Datum: motor axis and the rear face of the stator core.

- Task: joins one lead from each of 18 coils into the winding's common point.
- Leads: flat copper, 2.7 mm wide and 0.65 mm thick, parallel to the axis, one every 20°. Each one's outer face lies 57.4 mm out along its tooth's centre line, and its middle 5.25 mm to one side. They end 18.7 mm behind the core.
- Every lead is welded by laser from the rear.
- Current: 25 A in each lead, 77 A for 4 s from the coolant's temperature or for 2 s from rated load; neighbouring leads belong to different phases.
- Room: inside a 125.6 mm bore, outside other conductors' trays of 100 mm.
- It is buried in epoxy; copper nearby reaches about 160 °C.
- 1,500 a year.

All leads stand at the same radius, so one flat ring can reach them without bends. I cut it by laser from 2 mm copper sheet; 1,500 a year need no die.

The ring lies outside the leads, at 118 to 122 mm diameter. That clears the bore by 1.8 mm all round and stays well away from the trays inside. Eighteen fingers, 4 mm wide, run inward and end exactly at the leads' outer faces, so each weld joins a sheet edge to a flat. A finger is wider than its 2.7 mm lead, so the whole width is backed by copper.

Three neighbouring phase currents add up to nothing, so no part of the ring carries more than one lead's 25 A. In its 2 x 2 mm section that is 6 A/mm², less than half of the 14 A/mm² in the leads themselves.

The model, in OpenSCAD:

```openscad
// Star ring. z runs rearward along the motor's axis, from the ring's front face, 16.2 mm behind the core.

$fn = 360;

SLOTS = 18;
WIRE_W = 2.7;
WIRE_T = 0.65;
WIRE_PITCH = 0.86;  // the pitch takes 0.1 of enamel and 0.1 of swelling inside the bends
TURNS = 20;
COIL_R = 5.25;  // the wire's middle: about the tooth
COIL_FROM = 40.3;  // the wire's middle: first turn from the axis
COIL_TO = COIL_FROM + (TURNS - 0.5) * WIRE_PITCH;
LINK_T = 2;
FINGER_W = 4;
STAR_ID = 118;
STAR_OD = 122;

// A finger meets the outer lead of every coil.
module star_ring_outline() {
    tip = COIL_TO + WIRE_T / 2;
    difference() {
        circle(d = STAR_OD);
        circle(d = STAR_ID);
    }
    for (i = [0 : SLOTS - 1])
        rotate(i * 360 / SLOTS)
            translate([tip, COIL_R + WIRE_W / 2 - FINGER_W])
                square([STAR_ID / 2 + 1 - tip, FINGER_W]);
}

linear_extrude(height = LINK_T)
    star_ring_outline();
```
